This part joins shaft, magnet ring and propeller of a flooded thruster motor. Heights are from the magnet ring's rear edge, positive toward the propeller.
- Magnet ring: bore 25.4, outside 27, bonded on.
- Shaft: 4.03 mm knurled seat, pressed in, ending at +6.5.
- A bearing flange of 9.5 diameter ends at -1.75 and takes forward thrust from this part.
- Propeller: seats at +2, centred by an 8.1 bore; two M2.5 screws at radius 8, opposite each other.
- The propeller has four 3 mm holes at radius 9.5, 45 degrees from the screws; water must pass through them into the motor, and air out.
- 0.25 N m and 29 N at most, about 5,500 rpm, sea water.
- 2,000 a year.

Everything here must run true to the shaft, or the magnets will touch the winding. I turn it from 6061-T6 bar, with spigot, rim and shaft bore in one chucking, and anodise it.

The spigot is 25.34 mm, 0.06 under the ring's bore, which leaves a thin film for the adhesive. It reaches down to -1.7, so 0.05 mm stays to the bearing flange until thrust closes it. A rim of 27 mm, 2 mm thick, stops the ring and seats the propeller.

The shaft needs more grip than the 3.7 mm disc offers, so an 8 mm boss lengthens the shaft's bore to 8.2 mm and centres the propeller too. The propeller's two screws, 16 mm apart, see 0.25 / 0.016 = 16 N each from the torque. The four 3 mm holes continue the propeller's and lie outside the bearing flange, so they flush bearing and winding.

The part in build123d (millimetres):

```python
"""Rotor cap. z points toward the propeller; the magnet ring's rear edge, the brief's zero, is at z = 28.5."""

from math import cos, radians, sin
from build123d import *

LEAD_IN, EDGE_BREAK = 0.5, 0.3
ROTOR_D = 27
ROTOR_BORE = 25.4
ROTOR_Z = (12, 28.5)
ROTOR_CAP_Z, ROTOR_BOSS_D, ROTOR_BOSS_Z, PROP_SCREW_R = (26.8, 30.5), 8, 35, 8
FLUSH_D, FLUSH_R = 3, 9.5  # let air out of the rotor, and water past bearing and winding
SHAFT_D = 4
BASE = (Align.CENTER, Align.CENTER, Align.MIN)


def polar(radius, angle):
    return radius * cos(radians(angle)), radius * sin(radians(angle))


FLUSH_HOLES = [polar(FLUSH_R, angle) for angle in range(45, 360, 90)]


def outline(points, plane=Plane.XY):
    """A closed sketch through (x, y) or (x, y, corner radius)."""
    corners = [p[:2] for p in points]
    if sum(a[0] * b[1] - a[1] * b[0] for a, b in zip(corners, corners[1:] + corners[:1])) < 0:
        corners.reverse()
    with BuildSketch(plane) as sketch:
        Polygon(*corners, align=None)
        for x, y, radius in (p for p in points if len(p) > 2):
            fillet(sketch.vertices().sort_by_distance((x, y, 0))[0], radius)
    return sketch.sketch


def half_section(*points):
    """A turned piece's section through (radius, z)."""
    return outline(points, Plane.XZ)


def rod(d, start, end, mode=Mode.ADD):
    start, end = Vector(start), Vector(end)
    with Locations(Plane(start, z_dir=end - start)):
        Cylinder(d / 2, (end - start).length, align=BASE, mode=mode)


def hole(d, start, end):
    rod(d, start, end, Mode.SUBTRACT)


def about(size, centre=0):
    return centre - size / 2, centre + size / 2


(low, high), spigot, boss = ROTOR_CAP_Z, ROTOR_BORE / 2 - 0.03, ROTOR_BOSS_D / 2
with BuildPart() as cap:
    revolve(half_section((SHAFT_D / 2, low), (spigot - EDGE_BREAK, low), (spigot, low + EDGE_BREAK), (spigot, ROTOR_Z[1]), (ROTOR_D / 2, ROTOR_Z[1]), (ROTOR_D / 2, high - EDGE_BREAK),
                         (ROTOR_D / 2 - EDGE_BREAK, high), (boss, high), (boss, ROTOR_BOSS_Z - LEAD_IN), (boss - LEAD_IN, ROTOR_BOSS_Z), (SHAFT_D / 2, ROTOR_BOSS_Z)), Axis.Z)
    for y in about(2 * PROP_SCREW_R):
        hole(2.5, (0, y, low), (0, y, high))
    for x, y in FLUSH_HOLES:
        hole(FLUSH_D, (x, y, low), (x, y, high))

result = cap.part
```
